Server fans draw room air through a perforated door and then a slotted wall. This part sits in the door and stops dust; it is pulled out, washed and put back by hand.

Datum: case middle (x, right positive from the rear), underside (z); mm, door shut.

- The gap between the door's inner face and the wall is 11.8 deep. Inside, the door is 417.4 wide and its top flange's underside is at z = 81.8.
- Four tabs at the door's lower edge, at x = -100, -5, 90 and 185, rise to z = 12.5 and hold the part.
- Wall slots to cover: x = -200 to 200, z = 11.8 to 76.2, but none left of x = -108 below z = 34.
- Lock nut, 17.3 across corners, at x = 0, z = 68; the lock and its nut are fitted first, its cam after this part. With the door open the cam reaches to x = 20 at z = 63 to 73, 13.8 behind the door's inner face.
- The cam passes the wall through an opening, x = -9 to 23, z = 60 to 77. The door has no slots round the lock, from x = -18 to 18 above z = 58.2.
- Buttons and ports left of x = -115, up to z = 20, must stay free.
- Airflow 14 l/s, mostly right of x = -39, from fans that give only 35 Pa. The door has 94 slots there, each 20 x 4.4 with round ends, 79 cm² in all.
- 3,000 a year.

Weak fans call for an open filter with a large face. Coarse open-cell foam, 20 pores an inch, suits them and survives washing. To the right of x = -39 its face is about 171 cm², but it lies flat against the door, whose slots open only 79 cm² of it. So 14 l/s enters it at about 1.8 m/s. The foam's pressure drop at that speed, from its maker's curve, has still to be set against the fans' 35 Pa.

The foam is 12 mm thick in an 11.8 mm gap. Shutting the door presses it lightly on the wall round the slots, so hardly any air slips past and no seal or frame is needed. It spans x = ±207 and z = 10.5 to 82: its top touches the door's flange and its lower edge sits on the tabs, which bite into it.

Two notches are cut from the outline. One, 20 mm wide and open at the top, lets the foam slide past the lock nut. For washing, the soft edge beside it is drawn out from under the cam, which overlaps it by 10 mm. The notch bares part of the cam's opening in the wall, but the door has no slots in front of it, so little air goes that way. The other clears buttons and ports up to z = 24. Corners have 3 mm radii.

A steel-rule die cuts the whole outline in one stroke and costs little.

The part in FreeCAD (millimetres):

```python
"""Filter."""

import FreeCAD as App
import Part
from FreeCAD import Vector

T = 1.2
DOOR_Y = 533
FILTER_T = 12                                # fills the door and bears on the front wall round its slots
FILTER_HALF, FILTER_Z, FILTER_CORNER = 207, (10.5, 82), 3
FILTER_LOCK_NOTCH, FILTER_PANEL_NOTCH = (10, 58), (-110, 24)

outline = [
    (FILTER_PANEL_NOTCH[0], FILTER_Z[0]),
    (FILTER_HALF, FILTER_Z[0]),
    (FILTER_HALF, FILTER_Z[1]),
    (FILTER_LOCK_NOTCH[0], FILTER_Z[1]),
    FILTER_LOCK_NOTCH,
    (-FILTER_LOCK_NOTCH[0], FILTER_LOCK_NOTCH[1]),
    (-FILTER_LOCK_NOTCH[0], FILTER_Z[1]),
    (-FILTER_HALF, FILTER_Z[1]),
    (-FILTER_HALF, FILTER_PANEL_NOTCH[1]),
    FILTER_PANEL_NOTCH,
]
points = [Vector(x, DOOR_Y - T, z) for x, z in outline]
foam = Part.Face(Part.makePolygon(points + points[:1])).extrude(Vector(0, -FILTER_T, 0))
corners = [e for e in foam.Edges if e.BoundBox.YLength > FILTER_T / 2]
foam = foam.makeFillet(FILTER_CORNER, corners)

result = foam
Part.show(result)
```
